This housing joins motor and cylinder in an electric actuator and carries its ball screw. The actuator slopes, with its motor end down. Take the motor plate's front face as zero. The plate has a 114.3 mm bore (+0.04/0) that must centre the housing. Two 7308 bearings (90 mm outside, 46 mm together) start at 120 mm and must be clamped; they take 34 kN either way. A 50 × 72 × 8 mm shaft seal goes ahead of them. The barrel, 150 mm square with a 120 mm bore, starts at 150 mm; four M12 screws at ±53.4 mm run from the plate into it. A rubber buffer, 100 × 56 mm, starts at 190 mm and pushes back with 83 kN. A 65 mm coupling hub turns between 57 and 92 mm, and its clamp screw must be reachable. A 98 × 56 mm circuit board needs a sealed place, with three M8 sockets facing the barrel and one M12 socket at the side. Sixty a year.

At sixty a year this is cut from 190 mm square 6061 bar: bore and spigots turned first, then pocket and holes milled. The rear spigot is 114.26 mm, close in the plate's bore, so screw and motor shafts line up. The front one is 119.8 mm and reaches 44 mm into the barrel.

The bearings stand against a shoulder at 166 mm. Behind them an M95 × 2 thread takes a clamp ring; 34 kN over 22 mm of thread is about 10 MPa in shear. The seal sits in a 72 mm bore. The nose holds the buffer in a recess 4 mm deep, and 83 kN over its ring is 15 MPa.

The width leaves room for the board's pocket, 104 × 64 mm and 22 mm deep, with at least 20 mm of metal over the bore and a groove for a sealing cord round it. A 14.5 mm hole underneath reaches the hub's screw. It does not drain the housing: it lies 74.5 mm above the motor plate, so water would reach the motor's shaft first. The plate's designer is therefore asked for a 6 mm drain from its bore out through its lower edge, 20 mm behind its front face; the housing's spigot ends 8 mm behind that face and leaves the drain clear. The 14.5 mm hole itself is tapped M16 × 1.5 at its mouth for a DIN 908 screw plug, which stays in whenever the motor can turn: the hub turns 68 mm inside it, and ISO 13857 asks for 120 mm behind such an opening.

The model, in CadQuery:

```python
"""Bearing housing.

z = 0 is the motor plate's front face; z runs toward the barrel, and x up.
MOTOR_AT, THRUST_AT, BARREL_AT and the like are measured along the actuator, where that face lies at 680; POCKET_AT is measured from the face.
"""

import math
import cadquery as cq

STROKE = (0, 1100)  # from the parked length
RESERVE, CRUSH = 15, 40  # beyond the stroke up to the buffer, and what it gives when the actuator coasts in at top speed
EDGE = 1  # chamfer on turned edges
PITCH = {3: 0.5, 4: 0.7, 5: 0.8, 6: 1, 8: 1.25, 10: 1.5, 12: 1.75, 16: 2, 20: 2.5}  # metric coarse
CORE = {3: 2.5, 4: 3.3, 5: 4.2, 6: 5, 8: 6.8, 10: 8.5, 12: 10.2, 16: 14, 20: 17.5}  # tap drills
CLEAR = {3: 3.4, 4: 4.5, 6: 6.6, 8: 9, 10: 11, 12: 13.5, 16: 17.5, 20: 22}  # clearance holes
LIGHT_PRESS = 0.01  # K7 round the clamped bearings
SPIGOT_PLAY = 0.2  # of the buffer in its recess


def circle(diameter, count, start=0):
    """Evenly spaced places on a bolt circle."""
    turns = [math.radians(start + 360 * k / count) for k in range(count)]
    return [(diameter / 2 * math.cos(a), diameter / 2 * math.sin(a)) for a in turns]


def grid(xs, ys):
    return [(x, y) for x in xs for y in ys]


def both(*values):
    """Each value to both sides of the middle."""
    return sorted({way * v for v in values for way in (1, -1)})


MOTOR_AT, MOTOR_PLATE_T = 652, 28
MOTOR_PILOT_D = 114.3
REGISTER_PLAY = 0.04
SHAFT_L = 65
HUB_L = 35
JAW_GAP = 20
HUB_SCREW_Y = 25
HUB_PLUG_THREAD, HUB_PLUG_TAP = (16, 1.5), 14  # screw plug DIN 908, 12 long, keeps fingers from the hub
COUPLING_AT = MOTOR_AT + SHAFT_L
SCREW_HUB_AT = COUPLING_AT + JAW_GAP + HUB_L / 2
HOUSING_AT, HOUSING_W, HOUSING_CUT = MOTOR_AT + MOTOR_PLATE_T, 190, 3
BARREL_AT = 830
HOUSING_L = BARREL_AT - HOUSING_AT
SPIGOT_D = 119.8
SLOTS = both(0, 22)
TIE_BOLTS = circle(151, 4, 45)
THRUST_OD = 90
THRUST_W = 23
THRUST_AT = 800
RING_D = 95
RING_BORE = 72
NUT_AT = 1065
REAR_BUFFER = (56, 100, 4 * CRUSH)  # bore, outside and length; 1.5 kJ and 83 kN at its crush, when it fills 77% of its room
STRIKER_T = 20
STRIKER_AT = NUT_AT - STRIKER_T
REAR_BUFFER_AT = STRIKER_AT + STROKE[0] - RESERVE - REAR_BUFFER[2]
POCKET_AT, POCKET_L, POCKET_W, POCKET_DEEP, POCKET_R = 75, 104, 64, 22, 8
RELIEF_L, RELIEF_DEEP = 76, 4
BOARD_SCREWS, BOARD_TAP = grid(both(44), both(22)), 6  # M3
LID_SCREWS, LID_TAP = grid(both(40), both(42)), 10  # M4
CORD_OUT = 3.5
CORD_W = 2.7
CORD_DEEP = 1.5
LEAD_X, LEAD_THREAD, LEAD_TAP, LEAD_WAY_L = 85, (10, 0.75), 10, 31  # M8 sockets, IEC 61076-2-104, for the switches' leads
TRUNK_X, TRUNK_THREAD, TRUNK_TAP, TRUNK_WAY_L = 81, (16, 1.5), 11, 67  # M12 socket, IEC 61076-2-101, for the cable to the cabinet
HOUSING_SEAT = THRUST_AT - HOUSING_AT
HOUSING_NOSE = REAR_BUFFER_AT - HOUSING_AT + 4
HOUSING_INSIDE = (-8, (97, HOUSING_SEAT - 25), (RING_D, HOUSING_SEAT - 3), (RING_D + 1, HOUSING_SEAT + 2), (THRUST_OD - LIGHT_PRESS, HOUSING_SEAT + 2 * THRUST_W),
                  (RING_BORE, HOUSING_NOSE - 14), (REAR_BUFFER[0], HOUSING_NOSE - 4), (REAR_BUFFER[1] + SPIGOT_PLAY, HOUSING_NOSE))
HOUSING_BACK_SPIGOT = (-8, (MOTOR_PILOT_D - REGISTER_PLAY, 0))
HOUSING_FRONT_SPIGOT = (HOUSING_L, (SPIGOT_D, HOUSING_NOSE))


def contour(steps, inside=False, ends=(True, True)):
    """The corners (radius, z) of a turned outside or bore; each edge that stands out is chamfered."""
    start, *steps = steps
    way, corners = 1 if inside else -1, []
    for k, (diameter, end) in enumerate(steps):
        cuts = []
        for other, free in ((k - 1, ends[0]), (k + 1, ends[1])):
            drop = way * (steps[other][0] - diameter) / 2 if 0 <= other < len(steps) else 4 * EDGE * free
            cuts.append(EDGE if drop >= 4 else EDGE / 2 if drop >= 2 else 0)
        r = diameter / 2
        corners += [(r + way * cuts[0], start), (r, start + cuts[0])] if cuts[0] else [(r, start)]
        corners += [(r, end - cuts[1]), (r + way * cuts[1], end)] if cuts[1] else [(r, end)]
        start = end
    return corners


def turned(steps, inside=False, ends=(True, True)):
    """The solid between a contour and the axis, revolved about z."""
    corners = contour(steps, inside, ends)
    profile = [(0, corners[0][1]), *corners, (0, corners[-1][1])]
    return cq.Workplane("XZ").polyline(profile).close().revolve(360, (0, 0, 0), (0, 1, 0))


def cut_square(width, cut):
    """The corners of a square whose corners are cut off."""
    a, b = width / 2, width / 2 - cut
    return [(a, -b), (a, b), (b, a), (-b, a), (-a, b), (-a, -b), (-b, -a), (b, -a)]


def drilled(body, face, places, diameter, depth):
    """The body with holes that go down from a face."""
    return body.cut(cq.Workplane(face).pushPoints(places).circle(diameter / 2).extrude(-depth))


def tapped(body, face, places, size, depth):
    """Blind tapped holes: the drill goes three pitches further."""
    body = drilled(body, face, places, size, depth)
    return drilled(body, face, places, CORE[size], depth + 3 * PITCH[size])


def level(z, way=1):
    """The face at height z that looks up or down."""
    return cq.Plane(origin=(0, 0, z), xDir=(1, 0, 0), normal=(0, 0, way))


def flank(y, way):
    """The face at y that looks along y, or against it; its x is the piece's."""
    return cq.Plane(origin=(0, y, 0), xDir=(1, 0, 0), normal=(0, way, 0))


def front(x, z, way=1):
    """The face at x that looks along x, or against it; its x is the piece's z, from z."""
    return cq.Plane(origin=(x, 0, z), xDir=(0, 0, 1), normal=(way, 0, 0))


def round_pocket(out):
    """Length, width and corner radius of an outline that lies so far outside the board's pocket."""
    return POCKET_L + 2 * out, POCKET_W + 2 * out, POCKET_R + out


def rounded_block(face, length, width, radius, depth):
    """A block with rounded corners that goes down from a face."""
    outline = cq.Sketch().rect(length, width).vertices().fillet(radius)
    return cq.Workplane(face).placeSketch(outline).extrude(-depth)


housing = (
    cq.Workplane("XY")
    .polyline(cut_square(HOUSING_W, HOUSING_CUT))
    .close()
    .extrude(HOUSING_L)
    .union(turned(HOUSING_BACK_SPIGOT, ends=(True, False)))
    .union(turned(HOUSING_FRONT_SPIGOT, ends=(False, True)))
    .cut(turned(HOUSING_INSIDE, inside=True))
)
housing = drilled(housing, level(HOUSING_L), TIE_BOLTS, CLEAR[12], HOUSING_L)

top = front(HOUSING_W / 2, POCKET_AT)
cord_groove = rounded_block(top, *round_pocket(CORD_OUT + CORD_W / 2), CORD_DEEP).cut(
    rounded_block(top, *round_pocket(CORD_OUT - CORD_W / 2), CORD_DEEP)
)
housing = (
    housing.cut(rounded_block(top, POCKET_L, POCKET_W, POCKET_R, POCKET_DEEP))
    .cut(rounded_block(top, RELIEF_L, POCKET_W, POCKET_R, POCKET_DEEP + RELIEF_DEEP))
    .cut(cord_groove)
)
housing = tapped(housing, top, LID_SCREWS, 4, LID_TAP)
housing = tapped(housing, front(HOUSING_W / 2 - POCKET_DEEP, POCKET_AT), BOARD_SCREWS, 3, BOARD_TAP)

ways = grid([LEAD_X], SLOTS)  # the three switches plug in over the barrel
housing = drilled(housing, level(HOUSING_L), ways, LEAD_THREAD[0], LEAD_TAP)
housing = drilled(housing, level(HOUSING_L), ways, LEAD_THREAD[0] - LEAD_THREAD[1], LEAD_WAY_L)

side = flank(HOUSING_W / 2, 1)  # and one cable at the side
housing = drilled(housing, side, [(TRUNK_X, -POCKET_AT)], TRUNK_THREAD[0], TRUNK_TAP)
housing = drilled(housing, side, [(TRUNK_X, -POCKET_AT)], TRUNK_THREAD[0] - TRUNK_THREAD[1], TRUNK_WAY_L)

under = front(-HOUSING_W / 2, SCREW_HUB_AT - HOUSING_AT, -1)  # the way to the hub's screw, closed by a plug
housing = drilled(housing, under, [(0, HUB_SCREW_Y)], HUB_PLUG_THREAD[0], HUB_PLUG_TAP)
housing = drilled(housing, under, [(0, HUB_SCREW_Y)], HUB_PLUG_THREAD[0] - HUB_PLUG_THREAD[1], HOUSING_W / 2)

result = housing
```
